A thin steel check disc in an oil damper lifts off its seat to let oil through, and shuts again under a light coil spring. We need the piece that guides this disc, limits its lift to 1.2 mm and holds the spring's other end. The disc is 23 mm across, 0.4 mm thick, with an 11.3 mm hole. The spring is 14 mm outside, of 0.6 mm wire, and works at 6.1 mm length with the disc shut. Everything is stacked on an 8 mm pin and clamped with about 6 kN, inside a 27 mm bore through which the oil must pass. Each damper uses two, which makes 60,000 a year.

One stepped sleeve does all three jobs. Its lowest part, 11 mm across, runs through the disc's hole with 0.15 mm each side. At 1.6 mm it steps out to 12.5 mm; less the disc's 0.4 mm, that leaves the 1.2 mm of lift.

The same 12.5 mm step centres the spring, whose inside is 12.8 mm. At 6.5 mm a flange, 23 mm across and 2 mm thick, seats the spring at its 6.1 mm working length. Round the flange 157 mm² stays open to the oil.

The diameters only grow from one end to the other, which suits cold heading in C10C: upset, extruded hollow and pierced to 8.2 mm. At 60,000 a year that saves turning each one from bar. The clamping force passes through the small end face, about 35 mm², at some 170 MPa. Tumbling takes off burrs that could hold the disc open.

CAD program (FreeCAD, mm):

```python
"""Valve stop. Guides a check disc, limits its lift and seats its spring"""

import FreeCAD as App
import Part
from FreeCAD import Vector

STUD_D = 8
VALVE_HOLE = STUD_D + 0.2
HUB_D, HUB_STEP_D, HUB_H, STOP_T = 11, 12.5, 6.5, 2
CHECK_T = 0.4
CHECK_LIFT = 1.2
WASHER_D = 23

lift = CHECK_T + CHECK_LIFT

hub = Part.makeCylinder(HUB_D / 2, lift)
step = Part.makeCylinder(HUB_STEP_D / 2, HUB_H - lift, Vector(0, 0, lift))
washer = Part.makeCylinder(WASHER_D / 2, STOP_T, Vector(0, 0, HUB_H))
body = hub.multiFuse([step, washer]).removeSplitter()


def round_edges(shape, diameters):
    return [
        e
        for e in shape.Edges
        if isinstance(e.Curve, Part.Circle)
        and any(abs(e.Curve.Radius - d / 2) < 1e-4 for d in diameters)
    ]


# hub and step edges, then the rim
body = body.makeFillet(0.2, round_edges(body, [HUB_D, HUB_STEP_D]))
body = body.makeFillet(0.4, round_edges(body, [WASHER_D]))

result = body.cut(Part.makeCylinder(VALVE_HOLE / 2, HUB_H + STOP_T + 2, Vector(0, 0, -1)))
Part.show(result)
```
